- Gives thread to the one M6 screw that holds a magnetic lock's armature on a door.
- It lies inside a rectangular tube, 140 mm high and 40 mm deep with 1.2 mm walls, against the wall that faces the magnet.
- Datum: middle of the tube's height, on the screw's upright centre line. The screw is 47.3 mm above it.
- The magnet can pull the screw toward that wall with 1800 N. The wall alone would dish.
- The wall's inside is flat for ±67.6 mm.
- The piece is plug-welded through two 8 mm holes in that wall, and must cover both. They lie on the screw's upright centre line, 45 mm below the datum and 15 mm above it.
- Guide pins of 4 mm stand 25 mm to either side of the screw and reach 4.8 mm into the tube's hollow. Keep within ±23 mm.
- The piece can't be reached once the door is closed up.
- Two a booth, 600 a year.

The pull should end at the tube's corners, where the wall is stiff. So the plate spans almost the whole flat: 132 of 135 mm. At 24 wide it stays 11 mm clear of each guide pin.

The screw sits 18.7 mm from one end and 113.3 from the other. With the plate resting on its ends, 1800 N bends it with 1800 x 18.7 x 113.3 / 132 = 29 N m. Across the thread 18 mm of width is left. At 6 mm thick and 210 MPa yield, that section carries 18 x 6² / 4 x 210 = 34 N m fully plastic; at 5 mm it would carry 24 and fail. The surface does yield at full pull (267 MPa by elastic bending), so a pull test must confirm it.

The blank is laser-cut from stainless 304 plate, with 2 mm corners, then drilled and tapped M6 right through. Being 304 like the tube, it can be welded in place.

The model, in FreeCAD:

```python
"""Lock backing. The origin is the brief's datum, on the wall's inside: x runs up the door, and z points to the magnet."""

import FreeCAD as App
import Part
from FreeCAD import Vector

HEIGHT = 2100
SHEET = 1.2
PLATE = 2
CORNER_R = 2
ROOF_H = 115
FLOOR_Z = 47
ROOF_Z = HEIGHT - ROOF_H
LEAF_H = 1920
LEAF_T = 40
DOOR_RAIL_H = 140
FRAME_GAP = 2  # between the door's frame and the booth, beside and above the frame
OPENING_H = ROOF_Z - FLOOR_Z - FRAME_GAP - PLATE
PROUD = 12
FRAME_SPACER_L = 16
DOOR_STOP = FRAME_SPACER_L + SHEET
LEAF_MID = LEAF_T / 2 - PROUD
BACKING_W, BACKING_INSET, THICK_BACKING_T = 24, 4, 6
RAIL_BACKING = (DOOR_RAIL_H - 2 * BACKING_INSET, BACKING_W)  # length up the tube's wall, and width
LOCK_W = 25
STOP_Z = OPENING_H / 2 - DOOR_STOP
TOP_RAIL = Vector(0, LEAF_MID, (LEAF_H - DOOR_RAIL_H) / 2)
LOCK_Z = STOP_Z - LOCK_W / 2
LOCK_THREADS = [Vector(LOCK_Z - TOP_RAIL.z, 0, 0)]


def pierce(shape, spots, d, reach=5):
    for spot in spots:
        shape = shape.cut(Part.makeCylinder(d / 2, 2 * reach, spot - Vector(0, 0, reach)))
    return shape


size = RAIL_BACKING
screws = LOCK_THREADS
thread = 6
thickness = THICK_BACKING_T

length, width = size
plate = Part.makeBox(length, width, thickness, Vector(-length / 2, -width / 2, -thickness))
corners = [e for e in plate.Edges if e.BoundBox.ZLength > thickness / 2]
plate = plate.makeFillet(CORNER_R, corners)
plate = pierce(plate, screws, thread, thickness)

result = plate
Part.show(result)
```
